- What it does: completes the look of a toy biplane that really flies on four rotors. It carries no lift, so every gram counts against it.
- Datum: craft's centre, x left, y aft, z up from the hull seam.
- Stands on the lower wing at four level seats: (±42.5, −16.7, 4.6) and (±43.5, 16.7, 4.7), each with a socket 2.9 mm wide and 0.8 deep. A 1.4 mm tapping screw comes up through each and ends 2.6 above the seat.
- Lower wing below: 135 x 37 mm in plan, level to x ±16, then rising 4.5°. The two should match.
- Motor sleeves, 9.4 mm across, at (±42.5, ±9); the front ones pass up to z 21.3.
- Fuselage crown at z 13.3, 27 mm wide.
- Propellers sweep 53 mm discs over (±42.5, −9), from z 23.8 up.
- Quantity: 100,000 a year.

The wing only has to look right and weigh little, so it is an open frame, injection moulded in ABS with its four posts in one piece.

One rail runs round a 135 x 37 mm outline, 3.6 wide and 3 deep, and leaves the middle open for the motor sleeves. Two ribs 28 mm apart cross it over the fuselage's sides. A groove 1.4 wide and 1.8 deep under rails and ribs leaves walls of 1.1 to 1.2 mm, which cool evenly and save weight. It runs on to 2.5 mm from each post's centre, for a wall of about 1.2 beside the core: a groove that stopped at 4.4 mm would leave 3 mm of solid rail, 3.6 x 3 in section, on both sides of each core, which would sink on top. Upright sides would drag in the mould, so those of groove and rails have 1° of draft, which is 0.03 mm a side in the groove. The mould opens straight up while the wing rises, so rails and groove are 0.14 mm narrower at the tips than in the middle, and each tip ends 0.1 mm inside the lower wing's, too little to see. The top lies at z 16.5, so the underside clears the crown by 0.2 mm and the tips stay under the propellers.

The posts are 4.4 mm thick and cored from above to a wall of about 0.9 mm. The core stops over a separate pilot hole from below, so the screw bites in solid plastic and never shows on top. A short tapered spigot centres each post in its socket.

CAD program (build123d, mm):

```python
"""Upper wing."""

import math
from build123d import *

PLAY = 0.1
DRAFT = 1.0
SIDES = (1, -1)  # left, right
PILOT_D = 1.1
SPIGOT = 0.8
SPAN, CHORD, TIP_RAKE, TIP_R, RAIL, EDGE_R = 135, 37, 1.8, 6.5, 3.6, 0.7
DIHEDRAL, WING_FLAT = 4.5, 16
LOWER_TOP = 1.7
UPPER_TOP = 16.5
UPPER_DEPTH = 3
RAIL_Y = (CHORD - RAIL) / 2
RIB_X = 14
GROOVE_W, GROOVE_DEPTH = 1.4, 1.8  # cores the upper wing's rails from below, for an even wall and less weight
GROOVE_END = 2.5  # from a post's centre, for the same wall beside its core
POSTS = [(42.5, -RAIL_Y), (43.5, RAIL_Y)]
ALL_POSTS = [(side * x, y) for side in SIDES for x, y in POSTS]
POST_D, POST_DRAFT, POST_HOLE_D, POST_COLLAR_D, POST_COLLAR_H = 4.4, 0.8, 2.7, 4.55, 2
POST_STUB_H = 0.8
POST_SPIGOT_D = 2.7
POST_PILOT_L = 4.5
MOTOR_X = 42.5


def slope(degrees):
    return math.tan(math.radians(degrees))


def peg(x, y, z, diameter, height, draft=0.0):
    """A round peg on the level z that narrows by the draft as it rises, or as it hangs if the height is negative."""
    plane = Plane((x, y, z), z_dir=(0, 0, math.copysign(1, height)))
    if draft:
        return Solid.make_cone(diameter / 2, diameter / 2 - abs(height) * slope(draft), abs(height), plane)
    return Solid.make_cylinder(diameter / 2, abs(height), plane)


def rounded_outline(corners, radii):
    with BuildSketch(mode=Mode.PRIVATE) as outline:
        with BuildLine():
            Polyline(*corners, close=True)
        make_face()
        for corner, radius in zip(corners, radii):
            if radius:
                fillet(outline.vertices().sort_by_distance((*corner, 0))[0], radius)
    face = outline.sketch.face()
    return face if face.normal_at().Z > 0 else -face


def drafted(faces, height):
    """Prisms on these faces, whose sides lean in by the draft above an upright foot of 0.5."""
    prisms, lean = [], height - 0.5
    for face in faces:
        with BuildPart(mode=Mode.PRIVATE) as prism:
            extrude(face, amount=height, dir=(0, 0, 1))
            top = prism.faces().sort_by(Axis.Z)[-1]
            chamfer(top.edges(), lean * slope(DRAFT), lean, reference=top)
        prisms.append(prism.part)
    return prisms


def rise(x):
    return max(abs(x) - WING_FLAT, 0) * slope(DIHEDRAL)


def vee(top, depth, flat=WING_FLAT, angle=DIHEDRAL, reach=100):
    """A slab that is level in the middle and rises toward both tips."""
    lift = (reach - flat) * slope(angle)
    line = [(-reach, lift), (-flat, 0), (flat, 0), (reach, lift)]
    corners = [(x, top - depth + z) for x, z in line] + [(x, top + z) for x, z in reversed(line)]
    with BuildPart(mode=Mode.PRIVATE) as slab:
        extrude(Plane.XZ * rounded_outline(corners, [0, 40, 40, 0] * 2), amount=2 * reach, both=True)
    return slab.part


def rim(faces):
    """The edges at which these faces end."""
    edges = [e for f in faces for e in f.edges()]
    return [e for e in edges if edges.count(e) == 1]


def wing_outline():
    aft, fore = SPAN / 2 + 0.3, SPAN / 2 + 0.3 - TIP_RAKE
    return rounded_outline([(-fore, -CHORD / 2), (fore, -CHORD / 2), (aft, CHORD / 2), (-aft, CHORD / 2)], [TIP_R] * 4)


def wing_rails(top, depth, ribs=()):
    """An open wing: one rail all round, which swells at the four posts."""
    outline = wing_outline()
    with BuildPart(mode=Mode.PRIVATE) as wing:
        with BuildSketch(Plane.XY.offset(top - depth - 1), mode=Mode.PRIVATE) as plan:
            add(outline)
            offset(outline, -RAIL, mode=Mode.SUBTRACT)
            if ribs:
                with Locations(*[(x, 0) for x in ribs]):
                    Rectangle(RAIL, 2 * RAIL_Y)
                fillet([v for v in plan.vertices() if abs(v.X) < RIB_X + RAIL], 0.5)
                with Locations(*ALL_POSTS):
                    Circle(POST_D / 2 + 0.2)  # leans in with the rails, and still covers the post's collar
                fillet([v for v in plan.vertices() if abs(abs(v.X) - MOTOR_X) < POST_D and abs(abs(abs(v.Y) - RAIL_Y) - RAIL / 2) < 0.01], 2)
        add(drafted(plan.sketch.faces(), 1 + depth + rise(SPAN)))
        add(vee(top, depth), mode=Mode.INTERSECT)
        fillet(rim([f for f in wing.faces() if abs(f.normal_at().Z) > 0.9]), EDGE_R)
    return wing.part


def post_seat(x):
    """The level face on the lower wing on which a post stands."""
    return LOWER_TOP + rise(x) + POST_STUB_H


def post_hole(x, y):
    """Cores the post from above, down to a floor over its screw."""
    top = UPPER_TOP + rise(x) + 0.5
    return peg(x, y, top, POST_HOLE_D, post_seat(x) + POST_PILOT_L - top + 0.5, POST_DRAFT)


def wing_grooves():
    """Under the upper wing's rails and ribs; they stop short of the posts."""
    outline, under = wing_outline(), UPPER_TOP - UPPER_DEPTH
    with BuildPart(mode=Mode.PRIVATE) as grooves:
        with BuildSketch(Plane.XY.offset(under - 1), mode=Mode.PRIVATE) as plan:
            offset(outline, (GROOVE_W - RAIL) / 2)
            offset(outline, -(GROOVE_W + RAIL) / 2, mode=Mode.SUBTRACT)
            with Locations((-RIB_X, 0), (RIB_X, 0)):
                SlotOverall(2 * RAIL_Y - RAIL, GROOVE_W, rotation=90)
        add(drafted(plan.sketch.faces(), UPPER_DEPTH + rise(SPAN)))
        add(vee(under + GROOVE_DEPTH, UPPER_DEPTH), mode=Mode.INTERSECT)
        # Their ends at the posts are drafted too
        add([peg(x, y, under, 2 * GROOVE_END, UPPER_DEPTH + rise(x), -DRAFT) for x, y in ALL_POSTS], mode=Mode.SUBTRACT)
    return grooves.part


with BuildPart() as wing:
    add(wing_rails(UPPER_TOP, UPPER_DEPTH, (-RIB_X, RIB_X)))
    add(wing_grooves(), mode=Mode.SUBTRACT)
    for x, y in ALL_POSTS:
        head, foot = UPPER_TOP - UPPER_DEPTH / 2 + rise(x), post_seat(x) - SPIGOT + PLAY
        add([peg(x, y, head, POST_D, post_seat(x) - head, POST_DRAFT), peg(x, y, post_seat(x), POST_SPIGOT_D, foot - post_seat(x), 5)])
        add(peg(x, y, head, POST_COLLAR_D, -UPPER_DEPTH / 2 - POST_COLLAR_H, POST_DRAFT))
        add([post_hole(x, y), peg(x, y, foot, PILOT_D + 0.05, POST_PILOT_L, POST_DRAFT)], mode=Mode.SUBTRACT)

result = wing.part
```
